Our pool robot's pump needs a propeller that lifts 10 m³/h. Its vertical shaft turns at 2,800 rpm, clockwise from above, with 0.17 N m available and 0.34 at the peak.

Take the shaft's shoulder as zero, up as positive, in mm.

- Shaft: 8 round below zero. Above it a D, 6 across and 5 over the flat, reaches 8.
- Surrounding tube: from -8 to 47.5, with a bore of 64.8 at the bottom that narrows upward by 0.55 degrees a side.

Owners must be able to pull it off by hand to clear hair, and push it back on without tools. In use the water's thrust presses it down on the shoulder. Fine grit and chlorine pass through with the water. Plan on 40,000 a year.

Three blades, 62 mm across, leave about 1.3 mm to the tube, so grit passes. Each rises 12 mm over 100 degrees, a pitch of 43 mm. Without slip that would carry 43 mm x 46.7 /s x 29 cm² = 5.8 L/s, or 21 m³/h, about twice the need. Three times 100 degrees is less than a turn, so no blade covers another and a plain two-part mould releases them.

Glass-filled polypropylene keeps the blades stiff and resists chlorine. They are 2 mm thick measured along the shaft, but slope so steeply at the hub that square to their faces they are only 1.4 mm thick there.

The hub is 13 mm across at its foot. Its lower 6 mm slip over the round shaft with 0.2 mm of play, and three small crush ribs there grip by 0.08 mm. They hold the propeller against falling off, yet a hand can pull it free. Above, a D-shaped bore drives it, straight from 2 mm over the shoulder so that it also keeps the propeller upright.

The model, in CadQuery:

```python
"""Propeller. Here z = 0 is the hub's foot, 6 mm below the shaft's shoulder, and z points up."""

import math
import cadquery as cq

WALL = 2.5
DRAFT, SLIGHT, SHUT = 1, 0.6, 3.5  # degrees, on walls, on ribs and cores, and where a mould's halves shut on each other
LAND = 7.5
RUN = 0.2
SHAFT_D = 8
PROP_D = 62
PROP_HIGH = 18
PROP_HUB = 13
PROP_BLADES = 3
PROP_SWEEP = 100
PROP_RISE = 12
PROP_SHAFT, PROP_FLAT, PROP_SEAT = 6, 5, 6  # a short round seat centres it, and the D's straight land above it steadies and drives it
PROP_RIBS, PROP_RIB_D, PROP_RIB_LONG, PROP_GRIP = 3, 1, 2.5, 0.08  # crush ribs in that seat, so that a hand pushes it on and pulls it off


def lean(height, draft=DRAFT):
    return abs(height) * math.tan(math.radians(draft))


def polar(radius, degrees):
    return radius * math.cos(math.radians(degrees)), radius * math.sin(math.radians(degrees))


def turned(*points):
    """A body of revolution about z; each point is a radius and a height."""
    return cq.Workplane("XZ").polyline(points).close().revolve(360, (0, 0, 0), (0, 1, 0))


def d_shape(d, flat, z):
    """The outline at z of a round with one flat, which faces +x."""
    x = flat - d / 2
    y = math.sqrt((d / 2) ** 2 - x**2)
    return cq.Workplane("XY", origin=(0, 0, z)).moveTo(x, -y).threePointArc((-d / 2, 0), (x, y)).close()


def d_bore(d, flat, z0, z1):
    """The seat for a shaft's flat: snug at z1, and wider toward z0 by the draft."""
    more = 2 * lean(z1 - z0, SLIGHT)
    ends = [d_shape(d + by, flat + by, z).val() for z, by in ((z0, more), (z1, 0))]
    return cq.Workplane(obj=cq.Solid.makeLoft(ends, True))


def blade(lower=1.0, upper=1.0, past=0.0):
    """One blade, from lower under its middle face to upper over it; it reaches so far past its tip, and twice as far below."""
    rims = []
    for share, reach in ((0, 0.86), (0.15, 0.97), (0.35, 1), (0.6, 1), (0.82, 0.97), (1, 0.84)):
        angle, z = share * PROP_SWEEP, 3 + PROP_RISE * share
        down = cq.Vector(*polar((2 * share - 1) * lean(1, SHUT), angle + 90), -1)  # both ends have draft
        inner, outer, toe = (
            cq.Vector(*polar(radius, angle), z)
            for radius in (PROP_HUB / 2 - 1.5, PROP_D / 2 * reach + past, PROP_D / 2 * reach + 2 * past)
        )
        rims.append(
            cq.Wire.makePolygon(
                [inner + down * lower, toe + down * lower, outer - down * upper, inner - down * upper], close=True
            )
        )
    return cq.Workplane(obj=cq.Solid.makeLoft(rims))


propeller = (
    turned((0, 0), (PROP_HUB / 2, 0), (PROP_HUB / 2 - lean(PROP_HIGH), PROP_HIGH), (0, PROP_HIGH))
    .faces(">Z")
    .edges()
    .fillet(1.5)
)

# under each blade the hub is drafted the other way
root = blade(2 * PROP_HIGH, 0).intersect(
    turned((0, 0), (PROP_HUB / 2 + 0.1, 0), (PROP_HUB / 2 + 0.4, PROP_HIGH), (0, PROP_HIGH))
)
for part in (root, blade()):
    for i in range(PROP_BLADES):
        propeller = propeller.union(part.rotate((0, 0, 0), (0, 0, 1), i * 360 / PROP_BLADES))

seat_r = (SHAFT_D + RUN) / 2
propeller = propeller.cut(
    turned((0, 0), (seat_r + lean(PROP_SEAT, SLIGHT), 0), (seat_r, PROP_SEAT), (0, PROP_SEAT))
)
ribs = (
    cq.Workplane("XY", origin=(0, 0, PROP_SEAT - PROP_RIB_LONG))
    .polarArray((SHAFT_D - PROP_GRIP + PROP_RIB_D) / 2, 0, 360, PROP_RIBS)
    .circle(PROP_RIB_D / 2)
    .extrude(PROP_RIB_LONG)
)
propeller = propeller.union(ribs)

land = PROP_HIGH - WALL - LAND
propeller = propeller.cut(d_bore(PROP_SHAFT + 0.1, PROP_FLAT + 0.1, PROP_SEAT, land))
propeller = propeller.cut(d_shape(PROP_SHAFT + 0.1, PROP_FLAT + 0.1, land).extrude(LAND))

result = propeller
```
